This is the outer cover of a microscope objective, the surface the user holds. It hides a slot and adjusting holes in the housing. Heights are from the sleeve's rear edge.

- Housing: 33.5 mm collar to seat on at 0; 31.65 mm locating diameter from 0 to 2; M31 x 0.5 outside thread from 27.6 to 31.6; 30.4 mm diameter from there to its end at 36.7.
- A screw head reaches radius 14.8 between heights 21.1 and 26.1.
- A 25.8 mm nose slides through the front and must never be touched. Its front edge retreats to 40.1, and the sleeve must stay behind that.
- Room: 37 mm across.
- Load: 300 N mm by hand.
- Wiped with 70% ethanol; stray immersion oil.
- Quantity: 3,000 a year.

A long thin cover with one fine thread suits turning in brass. It is tumbled and nickel plated for a satin surface that stands ethanol, with the thread masked.

The outside is 33.5 mm, flush with the collar. The 31.7 mm bore slips over the locating diameter with 0.05 mm of play and clears the screw head by 1.05 mm. That leaves a 0.9 mm wall. The thread draws the rear edge down onto the collar, and a 1.1 mm groove lets the threading tool run out. The thread is right-handed, like the objective's mount, so unscrewing the objective by the sleeve would loosen the sleeve first. Thread-locking lacquer prevents that: over 4 mm of thread, 300 N mm is a shear of only 0.05 N/mm².

In front, the outside closes at 45 degrees from 33.5 to 27.9 mm, and the length is 39.7 mm, 0.4 mm behind the retreated nose. The 26.8 mm mouth leaves 0.5 mm all round the nose, so it slides freely and air can escape.

The model, in OpenSCAD:

```openscad
// Sleeve.

$fn = 96;

CLEAR = 0.2;
RELIEF_L = 1.1;
LEAD_IN = 0.35;
BREAK = 0.15;
SPARE_THREAD = 0.5;  // inside thread beyond the end of the housing's thread
SLEEVE_D = 33.5;
SLEEVE_Z = 18.9;
SLEEVE_L = 39.7;
RIM_D = 27.9;
MOUTH_D = 26.8;
SLEEVE_BORE = 31.7;
SLEEVE_NECK_D = 30.5;
MOUTH_L = 0.8;
SLEEVE_THREAD = 31;
SLEEVE_THREAD_Z = 46.5;
SLEEVE_THREAD_L = 4;
EDGE = 0.1;

// The solid between two contours of [diameter, z] that run the same way along the axis.
module turned(outside, inside) {
    back = [for (i = [len(inside) - 1 : -1 : 0]) inside[i]];
    rotate_extrude()
        polygon([for (p = concat(outside, back)) [p[0] / 2, p[1]]]);
}

SLEEVE_THREAD_FROM = SLEEVE_THREAD_Z - SLEEVE_Z;
SLEEVE_THREAD_TO = SLEEVE_THREAD_FROM + SLEEVE_THREAD_L + SPARE_THREAD;
SLEEVE_OUTSIDE = [
    [SLEEVE_D - 2 * EDGE, 0],
    [SLEEVE_D, EDGE],
    [SLEEVE_D, SLEEVE_L - (SLEEVE_D - RIM_D) / 2],
    [RIM_D, SLEEVE_L]
];
SLEEVE_INSIDE = [
    [SLEEVE_BORE + 2 * BREAK, 0],
    [SLEEVE_BORE, BREAK],
    [SLEEVE_BORE, SLEEVE_THREAD_FROM - LEAD_IN],
    [SLEEVE_THREAD, SLEEVE_THREAD_FROM],
    // The run-out groove of the inside thread.
    [SLEEVE_THREAD, SLEEVE_THREAD_TO],
    [SLEEVE_THREAD + CLEAR, SLEEVE_THREAD_TO],
    [SLEEVE_THREAD + CLEAR, SLEEVE_THREAD_TO + RELIEF_L],
    [SLEEVE_NECK_D, SLEEVE_THREAD_TO + RELIEF_L],
    [SLEEVE_NECK_D, SLEEVE_L - MOUTH_L - (SLEEVE_NECK_D - MOUTH_D) / 2],
    [MOUTH_D, SLEEVE_L - MOUTH_L],
    [MOUTH_D, SLEEVE_L]
];

turned(SLEEVE_OUTSIDE, SLEEVE_INSIDE);
```
